Two small gear trains, left and right, drive a wall-climbing toy. This part houses both, back to back, and carries the inner ends of their shafts.

Datum: wheel axis at the toy's mid-plane; distances outward apply to both sides.

- Axle gears: each has a 3.2 mm journal from 0.1 to 2.0 mm out. Both lie on one axis.
- Gear pins: steel, 1.5 × 10 mm, 6.75 mm above the axis, held from 0.45 mm out.
- Gears: up to 10.6 mm in diameter on axle and pin, from 2.0 to 7.7 mm out. They need an inner face to run against.
- Motor pinions: 3.8 mm in diameter, 13.35 mm above the axis.
- Covers close each side at 8.0 mm.
- The floor lies 4.7 mm below the axis, with a recess for the gears.
- Loads when stalled: 4.3 N at the pin, about 5 N at the journal. Greased.
- Gears go in one by one from each side; 100,000 a year.

Both trains load from outside, so the housing is a 0.9 mm middle plate with a rim on each side. Each mould half forms one side's room and bores, and no slide is needed. PA6 serves as the bearing as well: with grease it carries the journal's 5 N, about 1 MPa, without a bush.

One 3.3 mm bore through the plate takes both axle gears' journals, which keeps the two wheels in line. Each pin is pressed into a blind 1.45 mm bore that stops at the plate. The bosses round these bores end 1.9 mm out, and leave the gears 0.1 mm of end play.

The rim follows the gears at a radius of 5.6 mm, some 0.3 mm clear of their teeth, and narrows to 3 mm round the motor pinion. Its wall is about 0.7 mm at the mouth. The foot is cut open 4.6 mm below the axis, so that the largest gears dip into the floor's recess and the axle can lie low.

The model, in CadQuery:

```python
"""Gearbox. A plate with a rim on each side. Each side's gears are stacked on its pin and axle, one by one.
z runs along the wheel axis from the toy's mid-plane, and y points up"""

import math
import cadquery as cq

WALL = 0.9
THIN = 0.65
DRAFT = 0.6  # degrees, on ribs, bosses and walls
PLAY, STEEL_PLAY = 0.2, 0.1  # in the room's depth, at the cover, and round the axle gears' moulded acetal journals
BASE_Z = 2.4
FLOOR_Z = BASE_Z + WALL
TYRE_D = 16
AXLE_Z = TYRE_D / 2
MODULE = 0.3
MOTOR_TEETH = 10
PINION_TEETH = 11
GEAR_TEETH = 34
PIN_Y = MODULE * (PINION_TEETH + GEAR_TEETH) / 2
MOTOR_Y = PIN_Y + MODULE * (MOTOR_TEETH + GEAR_TEETH) / 2
GEAR_FACE, PINION_FACE, GEAR_PLAY, THRUST_X = 1.1, 1.7, 0.1, 1.9  # THRUST_X: the faces in the gearbox that the gears run against
GEAR_LENGTH = GEAR_FACE + PINION_FACE
GEAR_X = [THRUST_X + GEAR_PLAY + k * (GEAR_LENGTH + GEAR_PLAY) / 2 for k in range(3)]  # the compound gears' inner ends
GEAR_ROOM, HOOD_R, HOOD_CUT = GEAR_X[2] + GEAR_LENGTH + GEAR_PLAY + PLAY, 5.6, FLOOR_Z + 0.1 - AXLE_Z  # a box's depth; its radius round a gear; its open foot
HUB_D = 3.2
PIN_D = 1.5
GRIP = 0.05
MOTOR_D = 6


def rib(xs, ys, zs):
    """A drafted block that grows from the first z to the second, where it has the given sizes."""
    length = abs(zs[1] - zs[0])
    spread = 2 * length * math.tan(math.radians(DRAFT))
    foot = cq.Plane((sum(xs) / 2, sum(ys) / 2, zs[0]), (1, 0, 0), (0, 0, zs[1] - zs[0]))
    return (
        cq.Workplane(foot)
        .rect(abs(xs[1] - xs[0]) + spread, abs(ys[1] - ys[0]) + spread)
        .extrude(length, taper=DRAFT)
    )


def boss(at, zs, d):
    """A drafted round that grows from the first z to the second, where it has the diameter d."""
    length = abs(zs[1] - zs[0])
    foot_r = d / 2 + length * math.tan(math.radians(DRAFT))
    cone = cq.Solid.makeCone(foot_r, d / 2, length, cq.Vector(*at, zs[0]), cq.Vector(0, 0, zs[1] - zs[0]))
    return cq.Workplane(obj=cone)


def bore(d, zs, lead=0.15, at=(0, 0)):
    """A bore along z, with a lead-in at its mouth, the first z."""
    way = math.copysign(lead, zs[1] - zs[0])
    return (
        cq.Workplane("XZ")
        .polyline([(0, zs[0]), (d / 2 + lead, zs[0]), (d / 2, zs[0] + way), (d / 2, zs[1]), (0, zs[1])])
        .close()
        .revolve(360, (0, 0, 0), (0, 1, 0))
        .translate((*at, 0))
    )


def about(middle, size):
    return middle - size / 2, middle + size / 2


def hood(grow, zs):
    """The gearbox's outline round the gears on axle and pin, and round the motor's pinion."""
    axle, pin, motor = (
        boss((0, y), zs, 2 * (r + grow))
        for y, r in ((0, HOOD_R), (PIN_Y, HOOD_R), (MOTOR_Y, MOTOR_D / 2))
    )
    return axle.union(pin).union(motor)


def hood_foot(zs):
    """The block that cuts the gearbox open over the chassis's sump."""
    return rib(about(0, 4 * HOOD_R), (HOOD_CUT - HOOD_R, HOOD_CUT), zs)


box = hood(THIN + 0.1, (0, -GEAR_ROOM)).union(hood(THIN + 0.1, (0, GEAR_ROOM)))
for way in (-1, 1):
    box = box.cut(hood(0, (way * GEAR_ROOM, way * WALL / 2)))
    box = box.cut(hood_foot((way * GEAR_ROOM, 0)))
    for y, d in ((0, HUB_D + STEEL_PLAY), (PIN_Y, PIN_D)):
        box = box.union(boss((0, y), (way * WALL / 2, way * THRUST_X), d + 2 * WALL))
for way in (-1, 1):
    box = box.cut(bore(HUB_D + STEEL_PLAY, (way * THRUST_X, 0), 0.2))
    box = box.cut(bore(PIN_D - GRIP, (way * THRUST_X, way * WALL / 2), at=(0, PIN_Y)))

result = box
```
